Each of a cleaning robot's two brushes has a water pipe along its hood, which feeds six fan nozzles.
- Length: 1449 mm, flush with the hood's end ribs. The ribs have 20.4 mm holes.
- Fittings: bought clamp-on nozzle holders, inlets and blanks for 20 mm pipe, each sealing round a hole.
- Nozzles: the first is 85 mm from one end, the rest follow every 253 mm, all in one line. Each passes 0.5 l/min.
- Inlet: 23 mm from an end, turned 150° from the nozzles. One brush is fed at one end of its pipe and the other brush at the opposite end, with the same pipe.
- Ends: closed by G3/8 screw plugs with 9 mm of thread, so that the pipe can be flushed.
- Water at 6 bar; 200 pipes a year.

The clamp-on fittings fix the outside at 20 mm, and the end plugs fix the wall. A G3/8 thread is 16.66 mm across, so a 1.5 mm wall, with its 17 mm bore, would leave nothing to tap. With 2.5 mm the bore is 15 mm, and 1.67 mm of metal stands outside the thread. Pressure hardly matters: 6 bar gives about 2 MPa.

Six nozzles take 3 l/min, which moves at 0.28 m/s in that bore, so all of them see nearly the same pressure.

I saw 6063-T6 tube to length, then drill and tap it in a jig. The nozzle holes are 5 mm and go through one wall only. A 7 mm inlet hole is drilled at both ends, and a clamp-on blank closes the one not used. Each end thread is 12 mm deep and stops 7.5 mm short of the inlet hole.

CAD program (CadQuery, mm):

```python
"""Spray pipe."""

from math import cos, radians, sin
import cadquery as cq

G38 = 16.66  # pipe thread G3/8 to ISO 228
IDLE_ARM_X = 449
ARM_T = 15
FRAME_T = 10
COVER_T = 1.5
BELT_CASE_T = ARM_T + FRAME_T + COVER_T  # the motor arm, a black frame and the cover make the belt's case
HOOD_LONG = 448
HOOD_SHORT = 253
MOTOR_SLIT, IDLE_SLIT = BELT_CASE_T + 3.5, ARM_T + 2
FINGER_IN = 23
HOOD_TUBE_D = 20
SPRAY_WALL = 2.5
NOZZLES, NOZZLE_FIRST, NOZZLE_PITCH, NOZZLE_ANGLE = 6, -646, 253, 30


def drill(xs, angle, d):
    way = (cos(radians(angle)), sin(radians(angle)), 0)
    return (
        cq.Workplane(cq.Plane(origin=(0, 0, 0), xDir=(0, 0, 1), normal=way))
        .pushPoints([(x - HOOD_START, 0) for x in xs])
        .circle(d / 2)
        .extrude(HOOD_TUBE_D / 2)
    )


def tap(z, d, depth):
    return cq.Workplane("XY", origin=(0, 0, z)).circle(d / 2).extrude(depth)


HOOD_MIDDLE = IDLE_ARM_X - (IDLE_SLIT - ARM_T) / 2 - HOOD_LONG - HOOD_SHORT
HOOD_START = HOOD_MIDDLE - MOTOR_SLIT - HOOD_LONG
HOOD_END = IDLE_ARM_X + (ARM_T + IDLE_SLIT) / 2 + HOOD_SHORT
HOOD_L = HOOD_END - HOOD_START
NOZZLE_XS = [NOZZLE_FIRST + k * NOZZLE_PITCH for k in range(NOZZLES)]
FEED_XS = (HOOD_START + FINGER_IN, HOOD_END - FINGER_IN)

pipe = (
    cq.Workplane("XY")
    .circle(HOOD_TUBE_D / 2)
    .circle(HOOD_TUBE_D / 2 - SPRAY_WALL)
    .extrude(HOOD_L)
    .cut(drill(NOZZLE_XS, NOZZLE_ANGLE - 90, 5))
    .cut(drill(FEED_XS, 90, 7))
    .cut(tap(0, G38, 12))
    .cut(tap(HOOD_L, G38, -12))
)

result = pipe
```
